This insulating body holds the pin of a sealed outdoor 1,500 V DC connector, at -40 to +85 °C; 2,000,000 are needed a year. Measured from its front face, it receives an 8.0 mm barrel 22.5 mm deep, with a 9.2 mm step over the first 4.5 mm, an O-ring at 2.8 mm that needs a 9.7 mm mouth, and two side latch arms, 6.3 mm wide, with barbs reaching 8.5 mm from the axis and 15° undercut backs at 7.2 mm; the 4 mm pin starts at 11.5 mm, its 45° shoulder, which leads to a 5.3 mm shank, at 24.2 mm, and a six-tongued steel ring, 6.3 mm over corners, ends at 33.05 mm. At the rear come a 15 × 1.5 mm gland nut, an 11.8 mm seal collar and a ring with eight 2.2 mm keys; the pin, and the two arms together, each pull with 89 N, the barbs must be released by a tool but not by fingers, and the body fits an 18.8 mm nest.

The shape is full of openings and the number is high, so I mould it in flame-retardant polyamide 6, parted through the axis. The bore narrows from 8.2 to 8.1 mm, and a 10.6 mm cone leads the O-ring into the mouth.

Each latch channel has its outer wall 7.7 mm from the axis at the catch, so a barb stands 0.8 mm behind it. The catch leans 15° like the barb. Windows open up and down for the tool, while a side wall keeps fingers off.

A 45° step stops the pin's shoulder. Behind it, the steel ring sits between small ridges and a bead that is staked hot. Six ribs carry this seat inside a cored room. Pockets at the corners and slots in the sides thin the thick places.

The rear end has eight notches of 2.4 mm for the keys. One of the thinnest places is at the face, where only 0.2 mm is left between the mouth's cone and each channel.

The model, in FreeCAD:

```python
"""Sleeve housing, drawn with its bead staked. As moulded, the ring's seat is still open to the rear, for the core and the ring."""

import FreeCAD as App
import Part
from FreeCAD import Vector
import math

DRAFT, EDGE, LEAD_IN = 1, 0.2, 1.2
SLOPE = math.tan(math.radians(DRAFT))
CORE_SLOPE = 0.55 * SLOPE
MOUTH_D, MOUTH_L = 9.7, 5
BORE_D, BORE_L = 8.1, 23
MOUTH_ENTRY_D, BORE_ENTRY_D = 10.6, 8.2  # cones lead the O-ring into the mouth and the barrel into the bore
TUBE_D, BODY_D, PIN_D = 12, 18.8, 4
FLAT_Z = 6.6
CROWN_D, CROWN_L = 15.3, 2
TROUGH_W, TROUGH_DEPTH, BLEND_R = 7.6, 1.5, 0.5
POCKET_L, POCKET_PITCH, POCKET_Y, POCKET_Z = 3.4, 4.65, 5.3, 3.1
COLLAR_D = 18.3
RECESS_D, RECESS_Y, RECESS_Z, RECESS_RIM, RECESS_R = 16.9, 2.9, 2.4, 1, 0.9
THREAD_D = 15
THREAD_L = 9
CASTLE_D, CASTLE_L, KEYS, KEYWAY_W = 13, 1.5, 8, 2.4  # the notched end that keeps the claw ring from turning
NECK_L = THREAD_L + CASTLE_L
SEAT_D, SEAT_L = 11.6, 3.8  # recess for the seal's collar and the claw ring's pilot
ROOM_D, SPIGOT_D, SIDE_CORING_L = 10.5, 8.3, 10  # cored room round the retaining ring's seat
GUIDES, GUIDE_W = 6, 1.4  # ribs that tie the seat to the wall, guide the contact and bear the seal
RING_SEAT_D, STOP_W, STOP_H = 6.25, 0.9, 0.3  # ridges between the tongues stop the ring's corners
BEAD_D, BEAD_L, FUNNEL_D, FUNNEL_L = 5.4, 1, 7.9, 2.1  # a hot cone forms the funnel and stakes this bead over the ring
BEAD = [(0, BEAD_D / 2), (BEAD_L, BEAD_D / 2)]
SLEEVE_L, SLEEVE_COLLAR_X = 38.8, 33.3
SLEEVE_WAIST_X, SLEEVE_WAIST_D = 13, 16.7
SLEEVE_POCKET_X, SLEEVE_POCKETS = 15, 4
WINDOW_X, WINDOW_L, WINDOW_Y, WINDOW_SILL_Z = 6.8, 5.2, 8.55, 3
CHANNEL_IN, CHANNEL_OUT, CHANNEL_H, CHANNEL_FLARE = 5.5, 7.7, 6.7, 0.45
HOOK = math.tan(math.radians(15))  # barb and catch are undercut, so a pull draws them together
CATCH_X = WINDOW_X + (WINDOW_Y - CHANNEL_OUT) * HOOK
CORING_Y, CORING_W, CORING_H = 6.45, 1.6, 4.2  # slots that thin the side walls
PIN_X, PIN_STOP_X, PIN_GUIDE_D = 11.5, 24.2, 4.1  # the pin leaves the front half of the bore free
SEAL_COLLAR_D = SEAT_D + 0.2
CONTACT_BORE_D = 5.4
PIN_CATCH = 14.5
RING_SIDES = 6
RING_HOOP_L = 2
TONGUE_ROOT = 2.5
TONGUE_L = 2.3
TONGUE_X = RING_HOOP_L + TONGUE_ROOT
CLICK_PLAY = 0.25  # a contact on its stop is so far past the tongues' tips
RING_REACH = TONGUE_X + TONGUE_L + CLICK_PLAY
PIN_RING_X = PIN_X + PIN_CATCH + RING_REACH

ORIGIN = Vector(0, 0, 0)
X, Y, Z = Vector(1, 0, 0), Vector(0, 1, 0), Vector(0, 0, 1)


def turned(profile):
    """The solid of revolution of (x, radius) points about X."""
    points = [Vector(x, r, 0) for x, r in profile]
    return Part.Face(Part.makePolygon(points + points[:1])).revolve(ORIGIN, X, 360)


def rectangle(x, y, width, height):
    """Corner points, counter-clockwise, of a rectangle centred on (x, y)."""
    return [(x + i * width / 2, y + j * height / 2) for i, j in ((-1, -1), (1, -1), (1, 1), (-1, 1))]


def drafted(profile, z, height, taper):
    """Prism from counter-clockwise (x, y) points at z. Its sides lean inwards by the taper."""
    inset = abs(height) * math.tan(math.radians(taper))
    start = [Vector(x, y, z) for x, y in profile]
    end = []
    for before, corner, after in zip(start[-1:] + start[:-1], start, start[1:] + start[:1]):
        a, b = (corner - before).normalize(), (after - corner).normalize()
        end.append(corner + (b - a) * (inset / a.cross(b).z) + Vector(0, 0, height))
    return Part.makeLoft([Part.makePolygon(p + p[:1]) for p in (start, end)], True, True)


def drafted_along_x(profile, x, length, taper):
    """Prism from counter-clockwise (y, z) points at x."""
    return drafted(profile, x, length, taper).rotated(ORIGIN, Vector(1, 1, 1), 120)


def ring_of(shape, count):
    """Copies round X, the first half a step from the shape."""
    return [shape.rotated(ORIGIN, X, (i + 0.5) * 360 / count) for i in range(count)]


def mirrored(shape, normal):
    """The shape together with its mirror image."""
    return shape.fuse(shape.mirror(ORIGIN, normal)).removeSplitter()


def recess_outline(x0, x1, grow, z):
    """Outline of a collar recess, open to the side and rounded at its inner corners."""
    x0, x1, y0, y1, r = x0 - grow, x1 + grow, RECESS_Y - grow, BODY_D, RECESS_R + grow
    k = r * (1 - math.sqrt(0.5))
    return Part.Wire([
        Part.LineSegment(Vector(x0, y1, z), Vector(x0, y0 + r, z)).toShape(),
        Part.Arc(Vector(x0, y0 + r, z), Vector(x0 + k, y0 + k, z), Vector(x0 + r, y0, z)).toShape(),
        Part.LineSegment(Vector(x0 + r, y0, z), Vector(x1 - r, y0, z)).toShape(),
        Part.Arc(Vector(x1 - r, y0, z), Vector(x1 - k, y0 + k, z), Vector(x1, y0 + r, z)).toShape(),
        Part.LineSegment(Vector(x1, y0 + r, z), Vector(x1, y1, z)).toShape(),
        Part.LineSegment(Vector(x1, y1, z), Vector(x0, y1, z)).toShape(),
    ])


def housing_body(length, collar_x, waist_x, waist_d, pocket_x, pockets):
    """Grip, collar and gland thread."""
    thread_end, end, wall_x = length + THREAD_L, length + NECK_L, collar_x - 0.8
    recess = Part.makeLoft([recess_outline(collar_x + RECESS_RIM, length - RECESS_RIM, grow, RECESS_Z + z)
                            for grow, z in ((0, 0), (BODY_D / 2 * SLOPE, BODY_D / 2))], True)
    recess = recess.cut(Part.makeCylinder(RECESS_D / 2, end, ORIGIN, X))
    recesses = mirrored(mirrored(recess, Y), Z)

    waist = Part.Arc(Vector(waist_x, BODY_D / 2, 0), Vector((waist_x + collar_x) / 2, waist_d / 2, 0),
                     Vector(collar_x, COLLAR_D / 2, 0)).toShape()
    outline = Part.makePolygon([Vector(x, r, 0) for x, r in (
        (collar_x, COLLAR_D / 2), (length - EDGE, COLLAR_D / 2), (length, COLLAR_D / 2 - EDGE), (length, THREAD_D / 2),
        (thread_end - 0.6, THREAD_D / 2), (thread_end, CASTLE_D / 2), (end, CASTLE_D / 2), (end, 0), (0, 0),
        (0, BODY_D / 2 - EDGE), (EDGE, BODY_D / 2), (waist_x, BODY_D / 2))])
    body = Part.Face(Part.Wire([waist, outline])).revolve(ORIGIN, X, 360)

    # Flats above and below
    points = [Vector(x, -BODY_D, z) for x, z in (
        (0, FLAT_Z), (wall_x, FLAT_Z), (collar_x, BODY_D / 2 + 0.2), (0, BODY_D / 2 + 0.2))]
    flat = Part.Face(Part.makePolygon(points + points[:1])).extrude(Vector(0, 2 * BODY_D, 0))
    body = body.cut([flat, flat.mirror(ORIGIN, Z)])

    # The tube lies in a trough, behind a crown at the face
    trough = drafted(rectangle((CROWN_L + wall_x) / 2, 0, wall_x - CROWN_L, TROUGH_W), FLAT_Z, -TROUGH_DEPTH, DRAFT)
    floor_edges = [e for e in trough.Edges
                   if abs(e.CenterOfMass.z - (FLAT_Z - TROUGH_DEPTH)) < 0.001 and e.BoundBox.XLength > 1]
    trough = trough.makeFillet(BLEND_R, floor_edges)
    body = body.cut([trough, trough.mirror(ORIGIN, Z)])
    k = BLEND_R * math.sqrt(0.5)
    blend = Part.Arc(Vector(wall_x - BLEND_R, TUBE_D / 2, 0),
                     Vector(wall_x - BLEND_R + k, TUBE_D / 2 + BLEND_R - k, 0),
                     Vector(wall_x, TUBE_D / 2 + BLEND_R, 0)).toShape()
    outline = Part.makePolygon([Vector(x, r, 0) for x, r in (
        (wall_x, TUBE_D / 2 + BLEND_R), (wall_x, 0), (0, 0), (0, CROWN_D / 2), (CROWN_L, CROWN_D / 2),
        (CROWN_L, TUBE_D / 2), (wall_x - BLEND_R, TUBE_D / 2))])
    body = body.fuse(Part.Face(Part.Wire([blend, outline])).revolve(ORIGIN, X, 360)).removeSplitter()

    # Pockets along the four corners
    cuts = []
    for i in range(pockets):
        for side in (-1, 1):
            pocket = drafted(rectangle(pocket_x + POCKET_L / 2 + i * POCKET_PITCH, side * (POCKET_Y + BODY_D / 2), POCKET_L, BODY_D),
                             POCKET_Z, FLAT_Z - POCKET_Z + 0.1, -DRAFT)
            cuts += [pocket, pocket.mirror(ORIGIN, Z)]
    body = body.cut(cuts)
    body = body.cut(recesses)

    # Notches for the claw ring's keys
    notch = drafted_along_x(rectangle(CASTLE_D / 2, 0, 3, KEYWAY_W), thread_end, CASTLE_L, -DRAFT)
    return body.cut(ring_of(notch, KEYS)).removeSplitter()


def coring_outline(x, lean):
    """Sector between two guide ribs, centred on +Y."""
    r, half_rib, half_angle = ROOM_D / 2 - lean, GUIDE_W / 2 + lean, math.radians(180 / GUIDES)
    angle = half_angle - math.asin(half_rib / r)
    apex = Vector(x, half_rib / math.sin(half_angle), 0)
    low = Vector(x, r * math.cos(angle), -r * math.sin(angle))
    high = Vector(x, r * math.cos(angle), r * math.sin(angle))
    return Part.Wire([Part.LineSegment(apex, low).toShape(),
                      Part.Arc(low, Vector(x, r, 0), high).toShape(),
                      Part.LineSegment(high, apex).toShape()])


def rear_bore(ring_x, collar_x, length, bead):
    """The hollow from the contact's catch to the cable end. bead: the bore behind the ring, as (x from there, radius)."""
    catch_x, mouth_x, end = ring_x - RING_REACH, ring_x + BEAD_L + FUNNEL_L, length + NECK_L
    hoop_x, seat_x = ring_x - RING_HOOP_L, end - SEAT_L
    # Coring between the guide ribs; beyond the collar it runs on only at the thick sides
    corings = []
    for angle in range(0, 360, 360 // GUIDES):
        floor_x = collar_x if angle % 180 else mouth_x - SIDE_CORING_L
        coring = Part.makeLoft([coring_outline(x, (seat_x - x) * CORE_SLOPE) for x in (floor_x, seat_x)], True)
        corings.append(coring.rotated(ORIGIN, X, angle))
    hollow = corings[0].multiFuse(corings[1:])
    hollow = hollow.cut(turned([(mouth_x, 0), (mouth_x, SPIGOT_D / 2),
                                (catch_x, SPIGOT_D / 2 + (mouth_x - catch_x) * CORE_SLOPE), (catch_x, 0)]))
    # The tongues' room, the ring's seat, bead and funnel, the way between the ribs, and the seal's recess
    hollow = hollow.fuse(turned([
        (catch_x, 0), (catch_x, RING_SEAT_D / 2 - (hoop_x - catch_x) * CORE_SLOPE), (hoop_x, RING_SEAT_D / 2),
        (ring_x, RING_SEAT_D / 2), *[(ring_x + x, r) for x, r in bead],
        (mouth_x, FUNNEL_D / 2), (seat_x, FUNNEL_D / 2 + (seat_x - mouth_x) * CORE_SLOPE),
        (seat_x, SEAT_D / 2), (end - CASTLE_L, SEAT_D / 2), (end, SEAL_COLLAR_D / 2), (end, 0)])).removeSplitter()
    # Ridges that stop the ring
    ridge = drafted_along_x(rectangle(RING_SEAT_D / 2, 0, 2 * STOP_H, STOP_W), catch_x, hoop_x - catch_x, 0.6)
    return hollow.cut(ring_of(ridge, RING_SIDES))


def latch_channels():
    """Their outer walls close in gently, to bend the arms with little force."""
    sections = []
    for x, flare in ((0, CHANNEL_FLARE), (CATCH_X - LEAD_IN, 0), (CATCH_X + EDGE, 0)):
        inner, outer = CHANNEL_IN + x * SLOPE / 2, CHANNEL_OUT + flare
        points = [Vector(x, y, z) for y, z in rectangle((inner + outer) / 2, 0, outer - inner, CHANNEL_H - x * SLOPE)]
        sections.append(Part.makePolygon(points + points[:1]))
    return mirrored(Part.makeLoft(sections, True, True), Y)


def latch_windows():
    """Windows for the release tool, behind an unbroken side wall. Their front walls are the undercut catches."""
    end, lean = WINDOW_X + WINDOW_L, WINDOW_SILL_Z * SLOPE
    lower = drafted([(CATCH_X, CHANNEL_IN), (end, CHANNEL_IN), (end, WINDOW_Y), (WINDOW_X, WINDOW_Y), (CATCH_X, CHANNEL_OUT)],
                    0, WINDOW_SILL_Z, -DRAFT)
    upper = drafted(rectangle(WINDOW_X + WINDOW_L / 2, CHANNEL_IN - lean + BODY_D / 4, WINDOW_L + 2 * lean, BODY_D / 2),
                    WINDOW_SILL_Z, FLAT_Z + 0.1 - WINDOW_SILL_Z, -DRAFT)
    return mirrored(mirrored(lower.fuse(upper), Z), Y)


bead = BEAD

sleeve = housing_body(SLEEVE_L, SLEEVE_COLLAR_X, SLEEVE_WAIST_X, SLEEVE_WAIST_D, SLEEVE_POCKET_X, SLEEVE_POCKETS)
# Mouth, bore, the pin's guide and the stop for its shoulder
guide, seat = [(PIN_STOP_X + (d - PIN_D) / 2, d / 2) for d in (PIN_GUIDE_D, CONTACT_BORE_D)]
sleeve = sleeve.cut(turned([
    (0, 0), (0, MOUTH_ENTRY_D / 2), (LEAD_IN, MOUTH_D / 2), (MOUTH_L, MOUTH_D / 2 - 0.04), (MOUTH_L + LEAD_IN, BORE_ENTRY_D / 2),
    (BORE_L, BORE_D / 2), (BORE_L, PIN_GUIDE_D / 2), guide, seat, (PIN_X + PIN_CATCH, CONTACT_BORE_D / 2), (PIN_X + PIN_CATCH, 0)]))
sleeve = sleeve.cut(rear_bore(PIN_RING_X, SLEEVE_COLLAR_X, SLEEVE_L, bead))
sleeve = sleeve.cut(latch_channels())
sleeve = sleeve.cut(latch_windows())
sleeve = sleeve.cut([drafted_along_x(rectangle(y, 0, CORING_W, CORING_H), WINDOW_X + WINDOW_L, BORE_L - WINDOW_X - WINDOW_L, 0.6)
                     for y in (-CORING_Y, CORING_Y)])

result = sleeve.removeSplitter()
Part.show(result)
```
